- Job: latch a removable pipetting head to its carriage, and free it at the press of a finger.
- Datum: pipette axis, y to the rear; z = 0 at the head's underside.
- Pivot: a 2 mm pin across the head at y 15.7, z 197, in a chassis slot 3.2 mm wide.
- Stops: the chassis's front face at y 13.5, and behind the slot a chassis ledge from y 18.8 to 20, its top at z 199.
- Catch: the carriage plate's rear face is at y 23.7. A notch in it, 6.8 mm wide, has its floor at z 198.9.
- Spring: 4.6 mm across, along y at z 188.3, seated in the chassis at y 18.8. It gives 12 N at 7.4 mm length and 4.6 N more per millimetre.
- Housing: open at the top, 6.8 mm wide inside, front wall at y -20.9, its edge at z 197 in front. A circuit board ends at z 184.
- Swing 10°; at most 6 N at the finger.
- Latched load: 7 N, pulling the head forward off the carriage.
- Quantity: 300 a year.

One rocker can be button, lever and hook together. I mill it from 6061 and anodise it blue, so users see what to press.

The cap is 6.4 mm wide, 0.2 mm a side inside the housing, and reaches forward to y -19.5. That puts the finger up to 35 mm from the pivot, against 8.7 mm for the spring: 12 x 8.7 / 33 = 3.2 N to start, and about 5 N at full swing.

Behind the pivot a tail 3 mm wide runs through the notch and ends in a hook 1.1 mm deep, with 0.2 mm of play behind the plate. At 10° the hook's lower edge rises 1.4 mm and clears the notch's floor by 0.4 mm.

The hook touches the plate 1 to 2 mm above the pivot, so a forward pull on the head turns it further shut. A leg below the cap takes the spring. Its foot meets the chassis's front face at just over 10°; let go, the tail comes to rest on the ledge.

CAD program (FreeCAD, mm):

```python
"""Release button."""

import FreeCAD as App
import Part
from FreeCAD import Vector


def pad(corners, start, end):
    """Extrudes an outline through corners (y, z) or (y, z, radius) along X, from one level to another."""
    points = [Vector(start, c[0], c[1]) for c in corners]
    solid = Part.Face(Part.makePolygon(points + points[:1])).extrude(Vector(end - start, 0, 0))
    for y, z, radius in (c for c in corners if len(c) == 3):
        middle = Vector((start + end) / 2, y, z)
        solid = solid.makeFillet(radius, [e for e in solid.Edges if e.CenterOfMass.distanceToPoint(middle) < 1e-4])
    return solid


HEAD_H = 202
DOCK_REAR = 23.7
CATCH_Z = 199
TAIL_W = 3
HOOK_PLAY = 0.2
HEAD_FRONT = -22.5
BROW_Z = 197
PIVOT_Y = 15.7
PIVOT_Z = 197
BUTTON_HALF = 3.2
LEG_Y = 11.4
LEG_T = 3.4

top, nose, hook = HEAD_H + 1, HEAD_FRONT + 3, DOCK_REAR + HOOK_PLAY
button = pad([(nose, top), (nose + 0.8, top - 1.2), (nose + 0.8, BROW_Z - 1, 1), (LEG_Y - LEG_T, BROW_Z - 2, 1.6),
              (LEG_Y - LEG_T, PIVOT_Z - 11.5), (LEG_Y, PIVOT_Z - 11.5), (LEG_Y, top - 1)], -BUTTON_HALF, BUTTON_HALF)
# tail and hook
tail = pad([(LEG_Y, PIVOT_Z - 2.5), (PIVOT_Y + 2.5, PIVOT_Z - 2.5, 2), (PIVOT_Y + 2.5, CATCH_Z, 0.55), (hook, CATCH_Z), (hook, CATCH_Z - 1.1), (hook + 0.5, CATCH_Z - 1.1),
            (hook + 3.5, CATCH_Z + 0.9), (hook + 3.5, top - 1.5, 0.8), (LEG_Y, top - 1)], -TAIL_W / 2, TAIL_W / 2)
pivot_hole = Part.makeCylinder(2.1 / 2, TAIL_W, Vector(TAIL_W / 2, PIVOT_Y, PIVOT_Z), Vector(-1, 0, 0))
button = button.fuse(tail).removeSplitter().cut(pivot_hole)

result = button
Part.show(result)
```
